Job: the pivot pin of a lifting arm's link, four to an arm and 480 a year.

Measure from the outer face of the rear fork cheek. That cheek is 9.5 mm thick with a 45 mm bore, and has two M6 threads 58 mm apart, astride the bore. The front cheek's outer face lies at 114.1 mm. Between them sit two roller bearings, 35 mm bore and 28 mm wide, with a spacer; the stack runs from 12.0 to 102.0 mm.

A cup with a 35 mm bore slides in the front cheek over the pin's end. Its floor lies level with that cheek's outer face, and an M12 screw through it must clamp the inner rings. The pin must not turn. It carries 22 kN, shared by the two bearings. It has to come out for service from the rear.

One pin has to locate in the rear cheek, clamp the bearings and stay still. I turn it from 42CrMo4, with shank and shoulder in one set-up so that they run true.

The 35 mm shank carries the bearings. A shoulder 45 mm in diameter fills the rear cheek's bore and reaches 12.0 mm in, where it meets the first inner ring. No loose ring is needed. The shank ends 1 mm short of the cup's floor, so the M12 screw squeezes the rings and not the pin's end.

A 72 × 8 mm head lies on the cheek. Two M6 screws through it stop the pin turning, and the whole pin draws out to the rear.

Each bearing loads the shank with 11 kN, 21 mm from the middle of its cheek: 11,000 × 21.3 / 4,209 = 56 MPa. That is far below what this steel stands.

The model, in build123d:

```python
"""Link pin. Its shoulder fills the rear cheek's bore and reaches to the first bearing."""

from build123d import *

T10 = 9.53
CLEAR = {4: 4.5, 5: 5.5, 6: 6.6, 8: 9, 10: 11, 12: 13.5, 16: 17.5, 20: 22}  # ISO 273 clearance holes
PITCH = {4: 0.7, 5: 0.8, 6: 1, 8: 1.25, 10: 1.5, 12: 1.75, 16: 2, 20: 2.5}
CORE = {4: 3.3, 5: 4.2, 6: 5, 8: 6.8, 10: 8.5, 12: 10.2, 16: 14, 20: 17.5}  # tap drills
CHEEK_GAP = 95
CHEEK_T = T10
EYE_L = 90
PIN_D, PIN_SEAT, PIN_HEAD, PIN_HEAD_T, PIN_SCREWS = 35, 45, 72, 8, 58  # seat: the cheeks' bores; the head lies on the rear cheek


def half_section(*points):
    """The half section of a turned piece through corners (diameter, z), or (diameter, z, chamfer)."""
    spots, path = [Vector(p[0] / 2, p[1]) for p in points], []
    for k, (point, spot) in enumerate(zip(points, spots)):
        ways = [(spots[(k + step) % len(spots)] - spot).normalized() for step in (-1, 1)]
        path += [spot + way * point[2] for way in ways] if len(point) > 2 else [spot]
    with BuildSketch(Plane.XZ) as sketch:
        Polygon(*[(p.X, p.Y) for p in path], align=None)
    return sketch.sketch


def tapped(d, depth):
    """The room of a blind tapped hole below z = 0: thread, tap drill and drill point."""
    drilled = depth + 2.5 * PITCH[d]
    with BuildPart() as hole:
        revolve(half_section((0, 0), (d, 0), (d, -depth), (CORE[d], -depth), (CORE[d], -drilled), (0, -drilled - 0.3 * CORE[d])), Axis.Z)
    return hole.part


def facing(point, way):
    """A place whose z axis points that way: a screw's head, a fitting's outlet."""
    way = Vector(way).normalized()
    across = Vector(1, 0, 0) if abs(way.X) < 0.9 else Vector(0, 1, 0)
    return Plane(origin=point, x_dir=across - way * across.dot(way), z_dir=way).location


Z = Vector(0, 0, 1)
PIN_SPOTS = [(side * PIN_SCREWS / 2, 0) for side in (-1, 1)]
CHEEK_OUT = CHEEK_GAP / 2 + CHEEK_T
PIN_SHOULDER, PIN_FIT = CHEEK_OUT - EYE_L / 2, PIN_SEAT - 0.04  # the eye enters its fork with 2.5 free on each side

shank, tip = PIN_D - 0.02, 1 - 2 * CHEEK_OUT  # short of the cap's floor, so that the screw clamps the bearings and their spacer
with BuildPart() as pin:
    revolve(half_section((0, tip), (shank, tip, 1.5), (shank, -PIN_SHOULDER), (PIN_FIT, -PIN_SHOULDER, 1), (PIN_FIT, 0), (PIN_HEAD, 0), (PIN_HEAD, PIN_HEAD_T, 1), (0, PIN_HEAD_T)), Axis.Z)
    with Locations(facing((0, 0, tip), -Z)):
        add(tapped(12, 22), mode=Mode.SUBTRACT)
    with Locations(*PIN_SPOTS):
        Hole(CLEAR[6] / 2)

result = pin.part
```
